This rim joins a solid tyre to the hub gearbox of a 500 kg robot that drives on wet and dusty concrete. Distances run outward from the tyre's inner face.

1. The polyurethane tyre is 50 mm wide with a 120 mm bore, and is bonded on.
2. The gearbox is 62 mm in diameter and reaches 31 mm into the wheel.
3. Its output hub is 56 mm in diameter, with its face at 41 mm and four M6 threads on a 42 mm circle.
4. A stick-on cap, 61.6 mm across and 2 mm thick, must lie flush with the outer face and hide the fasteners.
5. One wheel may carry 2.5 kN, and the drive peaks at 90 N·m.
6. Nothing may stand out beyond the tyre's sides.

We need 400 a year.

The gearbox has to sit inside the wheel, so the rim is a deep cup: 120 outside, bored to 108 from the inner side, with its web at the outer end. Boring also takes about 0.96 kg out of a 1.53 kg blank.

It is turned from 6061 bar, since 400 a year don't repay a casting tool and the round seats need turning anyway. A recess of 56.1, 2 deep, centres the rim on the hub, so the screws only clamp. At 90 N·m each of the four M6 screws sees 90 / 0.021 / 4 = 1.07 kN, which friction under the clamped web can carry.

The screws are countersunk into a 62 recess, 2 deep, that takes the cap flush. Seven of web remain there, and 11 further out. Powder coating protects it from wet concrete dust. It goes on before the tyre, with the tyre's seat, the 56.1 recess and the countersinks masked: a coat of 0.08 would close the recess to 55.94, too small for the hub, and would creep under the screws' clamping force.

CAD program (CadQuery, mm):

```python
"""Wheel rim."""

import cadquery as cq

CLEAR = {3: 3.4, 4: 4.5, 5: 5.5, 6: 6.6, 8: 9, 10: 11, 12: 13.5}
WHEEL_W = 50
RIM_D = 120
RIM_BORE, RIM_FACE, WHEEL_CIRCLE, HUB_D, HUB_CAP_D, HUB_CAP_T = 108, 9, 42, 56, 62, 2


def half_section(profile):
    """The outline of a turned piece, from points (diameter, z)."""
    return cq.Workplane("XZ").polyline([(d / 2, z) for d, z in profile]).close()


def countersinks(body, size):
    """Clearance holes for ISO 10642 heads."""
    return body.cskHole(CLEAR[size], 2 * 1.12 * size, 90)


RIM_PROFILE = [
    (0, WHEEL_W - HUB_CAP_T),
    (HUB_CAP_D, WHEEL_W - HUB_CAP_T),
    (HUB_CAP_D, WHEEL_W),
    (RIM_D - 2, WHEEL_W),
    (RIM_D, WHEEL_W - 1),
    (RIM_D, 1),
    (RIM_D - 2, 0),
    (RIM_BORE, 0),
    (RIM_BORE, WHEEL_W - RIM_FACE - 2),
    (HUB_D + 0.1, WHEEL_W - RIM_FACE - 2),
    (HUB_D + 0.1, WHEEL_W - RIM_FACE),
    (0, WHEEL_W - RIM_FACE),
]
RIM_CENTRE_HOLE = 25


def make_wheel_rim():
    rim = (
        half_section(RIM_PROFILE)
        .revolve(360, (0, 0), (0, 1))
        .copyWorkplane(cq.Workplane("XY", origin=(0, 0, WHEEL_W - HUB_CAP_T)))
        .hole(RIM_CENTRE_HOLE)
    )
    return countersinks(rim.polarArray(WHEEL_CIRCLE / 2, 45, 360, 4), 6)


result = make_wheel_rim()
```
